- Travels with a terminal box and tows the upper end of a cable chain beside it.
- Datum: centre of the 20 mm cable entry in the box's side wall; x forward, z up, y out from the wall.
- Wall: M4 studs at x ±17, z 9. One rubber grommet, made for 3 mm of sheet, must line the entry through the 1.5 mm wall and this part together.
- Chain link: 24 long, 27 wide, resting on the plane z -16. M3 screws at x -76, y 43 and 51. The chain leaves outward.
- Load: up to 310 mm of chain carrying itself out from the link, 0.3 kg/m with cables.
- Room: a fixed rim alongside rises to z -21.
- Reversing motion at 50 mm/s; chips about.
- 150 a year.

The link lies flat beside an upright wall, so one bend joins the two: galvanised sheet, laser-cut. The grommet settles the thickness, 3 - 1.5 = 1.5 mm.

The upright part takes both studs and repeats the 20 mm entry hole, so the grommet also protects the cables from this edge. The shelf starts 114 mm wide at the bend, tapers outward, and ends flush with the link, 55 mm from the wall. The upright part's free upper corner is cut off at a slant.

The chain's own weight makes 0.3 x 9.81 x 0.31² / 2 = 0.14 N m at the link. At the outer screw 36 mm of width remains, less a 3.4 mm hole, so the stress is about 140 / (32.6 x 1.5² / 6) = 11 MPa. No rib is needed. The underside stays 3.5 mm above the fixed rim.

The part in OpenSCAD (millimetres):

```openscad
// Chain bracket. Reaches out from the terminal box, and takes the cable chain's upper end along.
// The axes run as in the brief, but its datum, the centre of the cable entry on the wall's outer face, lies here at (-208, -29, 468).

$fn = 96;
eps = 0.1;

CLEAR_3 = 3.4;
CLEAR_4 = 4.5;
SHEET = 1.5;
TERMINAL_X = [-234, -179];
TERMINAL_Y = [-92, -29];
ENTRY_AT = [-208, 468];
X_CHAIN_X = -284;
X_CHAIN_R = 38;
X_LINK = [24, 27, 15];
X_LINK_YS = [10, 14];
X_LINK_SCREW_AT = [[0, 0], [-8, 0]];
TROUGH_Z = 376;
BRACKET_X = [-298, -184];
BRACKET_TOP_Z = 485;
BRACKET_LIP = 14;
BRACKET_Z = TROUGH_Z + 2 * X_CHAIN_R;
BRACKET_STUD_AT = [for (x = [-225, -191]) [x, 477]];  // x, z
ENTRY_HOLE = 20;
BRACKET_LINK_SCREW_AT = [for (p = X_LINK_SCREW_AT) [X_CHAIN_X + p[1], X_LINK_YS[1] - p[0]]];

t = SHEET;
rear = BRACKET_X[0];
front = BRACKET_X[1];
wall = TERMINAL_Y[1];
reach = X_LINK_YS[1] + X_LINK[0] / 2;

function arc(centre, r, from, to, n = $fn / 4) =
    [for (i = [0:n]) let (a = from + (to - from) * i / n) centre + r * [cos(a), sin(a)]];

// A through hole, down from the face at z = 0.
module bore(d, depth) {
    translate([0, 0, -depth - eps])
        cylinder(d = d, h = depth + 2 * eps);
}

// The section of a strip that is bent with an inner radius r.
module folded(t, r) {
    centre = [wall + t + r, BRACKET_Z + r];
    polygon(concat(
        [[wall, BRACKET_TOP_Z]],
        arc(centre, r + t, 180, 270),
        [[reach, BRACKET_Z - t], [reach, BRACKET_Z]],
        arc(centre, r, 270, 180),
        [[wall + t, BRACKET_TOP_Z]]
    ));
}

module bracket() {
    difference() {
        translate([rear, 0, 0])
            rotate([90, 0, 90])
                linear_extrude(front - rear)
                    folded(t, t);

        // the shelf's slanted corner
        translate([0, 0, BRACKET_Z - t - eps])
            linear_extrude(t + 2 * eps)
                polygon([
                    [front, wall + BRACKET_LIP],
                    [front + eps, wall + BRACKET_LIP],
                    [front + eps, reach + eps],
                    [2 * X_CHAIN_X - rear, reach + eps],
                    [2 * X_CHAIN_X - rear, reach]
                ]);

        // the upright's slanted corner
        translate([0, wall + t + eps, 0])
            rotate([90, 0, 0])
                linear_extrude(t + 2 * eps)
                    polygon([
                        [rear, BRACKET_Z - t + BRACKET_LIP],
                        [TERMINAL_X[0], BRACKET_TOP_Z],
                        [TERMINAL_X[0], BRACKET_TOP_Z + eps],
                        [rear - eps, BRACKET_TOP_Z + eps],
                        [rear - eps, BRACKET_Z - t + BRACKET_LIP]
                    ]);

        for (p = BRACKET_STUD_AT)
            translate([p[0], wall, p[1]])
                rotate([90, 0, 0])
                    bore(CLEAR_4, t);

        translate([ENTRY_AT[0], wall, ENTRY_AT[1]])
            rotate([90, 0, 0])
                bore(ENTRY_HOLE, t);

        for (p = BRACKET_LINK_SCREW_AT)
            translate([p[0], p[1], BRACKET_Z])
                bore(CLEAR_3, t);
    }
}

bracket();
```
